- Gives a bought flange bearing a firm seat on a thin steel wall.
- Datum: the shaft's axis, square to the wall. The shaft is 40 in diameter.
- Bearing: a 130 x 130 flange, 16 thick, held by four M14 x 30 bolts 51 to each side of the datum and 51 above and below it.
- Walls: 6 mm on a gantry's carriage, with a 50 mm hole for the shaft; 8 mm on a conveyor's stop, with a 56 mm hole.
- The carriage is a rolled tube. Its wall is flat down to 60 below the datum, then rounds off with a radius of 12 and ends 72 below.
- Load: up to 7 kN across the shaft, if the conveyor's chain jams.
- The carriage's wall can be reached from one side only.
- 12 a year.

A 6 mm wall is too thin for M14 threads, and nuts can't be reached behind it. I weld on a 15 mm S355 plate and tap that instead. A 30 mm bolt through the 16 mm flange puts 14 mm of thread into it, one bolt diameter.

The plate is 140 square. This shows 5 mm all round the bearing's flange, and keeps 12 mm of metal outside each thread.

On the carriage the pad's lower 10 mm hang over the tube's rounded corner. Its lower edge stands 5 mm off the steel there, too far for a fillet weld. So on the carriage I weld the top edge and both sides, down to the end of the flat, and leave the lower edge free. That is 400 mm of weld; with a 3 mm throat, even the stop's 7 kN, 36 mm off the wall, would load it to less than 20 N/mm².

The middle hole is 56 mm. On the carriage that is 6 more than the wall's own hole, so the pad can be shifted 3 mm any way to find the shaft's line before welding, and still not cover the passage. Shifted fully down, its free edge passes the tube's underside by 1 mm, where nothing is in the way.

Laser cutting gives the outline and the holes in one step; the four threads are then tapped. The same plate serves both walls.

CAD program (OpenSCAD, mm):

```openscad
// Bearing pad.

$fn = 96;

SIDES = [-1, 1];
UCF_BOLTS = [for (i = SIDES, j = SIDES) [i * 51, j * 51]];
SHAFT_PASSAGE = 50;
BEARING_PAD = [140, 140, 15];
CENTRE = [[0, 0]];

eps = 0.01;

// A rectangular plate on z = 0, with rounded corners.
module plate(size, radius = 3) {
    linear_extrude(size[2])
        offset(r = radius)
            square([size[0] - 2 * radius, size[1] - 2 * radius], center = true);
}

// Through holes of diameter d at each of the spots.
module holes(d, spots) {
    for (p = spots)
        translate([p[0], p[1], -eps])
            cylinder(d = d, h = BEARING_PAD[2] + 2 * eps);
}

difference() {
    plate(BEARING_PAD);
    holes(SHAFT_PASSAGE + 6, CENTRE);
    holes(14, UCF_BOLTS);
}
```
